The rotor core of an eight-pole servo motor carries magnets on its surface and passes their torque to the shaft. It is built from sheets, 84 to a motor, or 504,000 a year.

- Core length: 42 mm, in two equal halves, each with its own row of eight magnets.
- The rear row stands 7.5° further round than the front row, to even out the torque.
- Magnets: inner radius 10.75 mm, each 40° wide, at 45° pitch. They are bonded on and must be placed without a jig.
- Shaft: seat 14.02 mm, with two opposite grooves 2.98 mm wide whose floors lie 6.15 mm from the axis.
- Torque: 2.4 Nm peak, both ways. Speed: 6,000 rpm.
- The magnets must run true to the bore.

Half a million sheets a year pay for a carbide die. A compound die cuts bore and outline in one stroke, so the magnets' seat runs true to the shaft. The sheet is 0.5 mm electrical steel, 21.4 mm across, which leaves 0.05 mm of adhesive under each magnet.

Eight small ribs on the rim, 0.8 mm wide and 0.5 mm high, stand in the 0.9 mm gaps between magnets and place them.

Two tongues in the 14 mm bore fit the shaft's grooves. They reach in to 6.3 mm, 0.15 mm short of the floor. At 2.4 Nm each carries about 180 N. Their tips are rounded by 0.2 mm, so 0.35 mm of flank bears, at about 12 MPa over the core's length, which is little for steel.

The poles are turned 3.75° from the tongues. Laid face up, the sheet makes the front row; face down, it makes the rear one, and the two stand 7.5° apart. One die therefore serves both.

The part in OpenSCAD (millimetres):

```openscad
// Rotor lamination. Its poles stand half the rows' offset off its tongues; the second row is laid face down.

$fn = 192;

SHEET = 0.5;
POLES = 8;
ROW_OFFSET = 7.5;
CORE_D = 21.4;
CORE_BORE = 14;
KEEPER_WIDE = 0.8;
KEEPER_HIGH = 0.5;
TONGUE_WIDE = 2.9;
TONGUE_TIP = 6.3;

module rounded_rectangle(size, r) {
    offset(r = r)
        offset(delta = -r)
            square(size, center = true);
}

module core_bore() {
    difference() {
        circle(d = CORE_BORE);
        for (a = [90, 270])
            rotate(a)
                translate([TONGUE_TIP + TONGUE_WIDE / 2, 0])
                    rounded_rectangle([TONGUE_WIDE, TONGUE_WIDE], 0.2);
    }
}

linear_extrude(SHEET)
    difference() {
        union() {
            circle(d = CORE_D);
            // ribs that place the magnets
            for (i = [0 : POLES - 1])
                rotate(180 / POLES - ROW_OFFSET / 2 + i * 360 / POLES)
                    translate([CORE_D / 2, 0])
                        rounded_rectangle([2 * KEEPER_HIGH, KEEPER_WIDE], 0.25);
        }
        core_bore();
    }
```
